A bellows line on the back of a therapy glove's thumb pulls the thumb's sleeve outward with up to 14.8 N. Something has to carry that pull from the sleeve to the cuff, lying close to the skin while the thumb moves.

Datum: the middle of the sleeve's root end, with z toward the tip and y into the thumb. The sleeve is 20 mm inside and 2 mm thick. At its root it covers only the back of the thumb, 110 degrees of the round. Below it the thumb's root flattens. The skin's crown lies at (x, y) with radius r:
- z -6: (6, -9), r 16
- z -12: (9, -8), r 22
- z -18: (8, -6.5), r 26
- z -24: (1, -3.5), r 26

The cuff lies over this surface with a corner, at about x -1, z -10. From there its edges run down aslant, to about z -19 at x 9 and about z -19.5 at x -9, and stitches can go anywhere below them. Above the corner, a shoe that carries the bellows line is sewn to this piece. It is 15 mm wide and 7 mm long, with its middle at about x 2, z -5, and has two thread holes 6 mm apart. Sets a year: 20,000, with one of these in each.

The surface changes from a 10 mm radius to one of 26 mm within 22 mm and shifts sideways on the way. A flat patch would pucker there, and the pull would gather in the folds. I stretch fabric over a last with the thumb's own shape and trim it.

It is 2 mm thick, like the sleeve, so the two edges meet flush. At 18 mm wide, the curved top edge gives a seam of about 21 mm. The line's full thrust then loads it with 14.8 / (21 x 2) = 0.35 MPa.

A length of 22 mm carries the piece under the cuff's slanting edges across its whole width: about 12 mm at the cuff's corner, but only about 3 mm at either side. That leaves room for a closed stitch that follows the corner, a triangle 14 mm wide at its foot and 7 mm high, in line with the pull. The shoe, 7 mm long, fits in the 10 mm between the sleeve's seam and the corner.

The model, in build123d:

```python
"""Thumb gusset."""

from build123d import *

NEOPRENE = 2
SLEEVE_D = 24
GUSSET_W, GUSSET_L = 18, 22
GUSSET = [(6, 0, -10, 10), (0, 0, -10, 10), (-6, 6, -9, 16), (-12, 9, -8, 22), (-18, 8, -6.5, 26), (-24, 1, -3.5, 26)]


def gusset_last(wall=0):
    """The root of the thumb, grown by a wall."""
    with BuildPart() as form:
        for z, x, y, radius in GUSSET:
            with BuildSketch(Plane.XY.offset(z)):
                with Locations((x, y + radius)):
                    Circle(radius + wall)
        loft()
    return form.part


with BuildPart() as gusset:
    add(gusset_last(NEOPRENE))
    add(gusset_last(), mode=Mode.SUBTRACT)
    with Locations((0, NEOPRENE, 0)):
        Box(GUSSET_W, SLEEVE_D, GUSSET_L, align=(Align.CENTER, Align.MAX, Align.MAX), mode=Mode.INTERSECT)

result = gusset.part
```
